- Fixed level inside a washstand's cupboard, for bottles and cleaning things.
- Space: 660 mm between the sides, 369 mm from the case's front edge to the back panel.
- It rests on a bearer along each side, 20 mm wide.
- Load: 150 N; sag at most 2 mm.
- A door catch hooks onto a strike plate under the shelf. The plate is 2 mm thick and held by two 3 × 16 mm screws, 32 mm behind the front edge, at 16 and 36 mm right of the centre line.
- Damp air, occasional drips; painted white.
- 200 a year.

Between the bearers the shelf spans 620 mm. A solid board 369 mm deep would swell by several millimetres against the back, so the shelf is plywood, which hardly moves.

At 18 mm thick and a stiffness of 6,000 MPa, a 150 N load at mid-span sags it by 0.7 mm. A 12 mm sheet would sag 2.3 mm and miss the limit. A 15 mm sheet would pass, but the strike's screws need pilot holes 14.5 mm deep and would nearly break through. In 18 mm they leave 3.5 mm.

The blank is 659 × 369 mm, with 0.5 mm of room at each end for paint and for sliding it in. It is a plain rectangle, routed out of the sheet. The two 2 mm pilot holes are drilled from the underside in the same work, so the strike lands where the catch expects it.

The part in OpenSCAD (millimetres):

```openscad
/*
Shelf. The origin is the middle of the underside, and the front edge lies toward -Y.

STRIKE_SCREW_Y counts from the doors' faces, 20 mm in front of that edge.
*/

$fn = 96;

WIDTH = 700;
DEPTH = 395;
STOCK = 20;
PLY = 6;
ROOM = 0.5;
INNER = WIDTH / 2 - STOCK;
REAR = DEPTH - PLY;
INSIDE_D = REAR - STOCK;
INSIDE_Y = (REAR + STOCK) / 2;
SHELF_T = 18;
SMALL_PILOT = 2;
SHORT_PILOT_DEPTH = 14.5;
DOOR_T = 19;
CATCH_X = 26;
CATCH_SCREWS = [-10, 10];
PIVOT_OUT = 8;
STRIKE_SCREW_OUT = 25;
STRIKE_SCREW_Y = DOOR_T + PIVOT_OUT + STRIKE_SCREW_OUT;

eps = 0.01;

difference() {
    translate([-(INNER - ROOM), -INSIDE_D / 2, 0])
        cube([2 * (INNER - ROOM), INSIDE_D, SHELF_T]);

    for (k = CATCH_SCREWS)
        translate([CATCH_X + k, STRIKE_SCREW_Y - INSIDE_Y, -eps])
            cylinder(d = SMALL_PILOT, h = SHORT_PILOT_DEPTH + eps);
}
```
